A robot's head nods through 30 degrees. This gear turns it, driven by a small pinion, and runs dry and quietly in a public hall.

Interfaces, along the tilt axis from the flange face of a metal hub:
- The hub has a 12 mm spigot, 8 mm long, in front of a 30 mm flange, with three M3 threads on a 22 mm circle.
- The pinion, of PA6, has 18 teeth of module 1 and 20 degrees pressure angle. Its axis lies 45 mm away. Its teeth run from 3 mm on the spigot's side to 5 mm on the flange's side.

The motor gives 30 rpm, and the head should move at 45 degrees/s, or 7.5 rpm. A slip clutch limits the torque here to 2.4 N m, either way. Yearly need: 1,500.

30 rpm down to 7.5 rpm is 4:1, so the gear has 72 teeth, and (18 + 72) / 2 = 45 mm fits the centres. The teeth are 8 mm wide, like the pinion's.

Acetal runs dry against PA6, and injection moulding gives the teeth without cutting. At 2.4 N m the tooth force is 2.4 / 0.036 = 67 N. With a form factor of 0.43 that bends a tooth with 67 / (8 × 0.43) = 19 N/mm², well within acetal's strength. The teeth are thinned for 0.2 mm of backlash.

A solid disc would sink as it cools, so it is cored to a 3 mm web inside a thin rim. The web lies on the hub's flange, and the rim reaches back round it, which puts the teeth opposite the pinion. A 12.1 mm hole centres on the spigot, and three 3.4 mm holes take the screws. Only 30 degrees are used, but a full ring shrinks more evenly than a sector.

CAD program (CadQuery, mm):

```python
"""Tilt gear. The hub's flange face lies at z = 5, and its spigot points along +z."""

import math
import cadquery as cq

PASS_D = 3.4
MODULE = 1
GEAR_TEETH = 72
TOOTH_W = 8
BACKLASH = 0.2
TILT_HUB, HUB_CIRCLE = ((12, 8), (30, 14)), 22


def toothed(teeth):
    """A spur gear with 20 degree involute teeth, one of them on +x."""
    pitch, pressure = MODULE * teeth / 2, math.radians(20)
    base, root, tip = pitch * math.cos(pressure), pitch - 1.25 * MODULE, pitch + MODULE

    def at(r, k, hand):
        angle = math.acos(base / r)
        half = (math.pi * MODULE - BACKLASH) / (4 * pitch) + math.tan(pressure) - pressure - math.tan(angle) + angle
        return r * math.cos(2 * math.pi * k / teeth + hand * half), r * math.sin(2 * math.pi * k / teeth + hand * half)

    outline = cq.Workplane("XY").moveTo(*at(root, 0, -1))
    for k in range(teeth):
        if k:
            outline = outline.lineTo(*at(root, k, -1))
        outline = (
            outline.threePointArc(at(pitch, k, -1), at(tip, k, -1))
            .lineTo(*at(tip, k, 1))
            .threePointArc(at(pitch, k, 1), at(root, k, 1))
        )
    return outline.close().extrude(TOOTH_W)


def gear_pocket():
    """Cores out a large gear within its rim, and leaves a web of 3 mm on top."""
    deep, rim = TOOTH_W - 3, MODULE * GEAR_TEETH / 2 - 4
    draft = math.tan(math.radians(1))
    return cq.Workplane(obj=cq.Solid.makeCone(rim + (deep + 1) * draft, rim, deep + 1, cq.Vector(0, 0, -1)))


gear = toothed(GEAR_TEETH).cut(gear_pocket())

holes = (
    cq.Workplane("XY", origin=(0, 0, TOOTH_W))
    .circle(TILT_HUB[0][0] / 2 + 0.05)
    .polarArray(HUB_CIRCLE / 2, 60, 360, 3)
    .circle(PASS_D / 2)
    .extrude(-3)
)

result = gear.cut(holes)
```
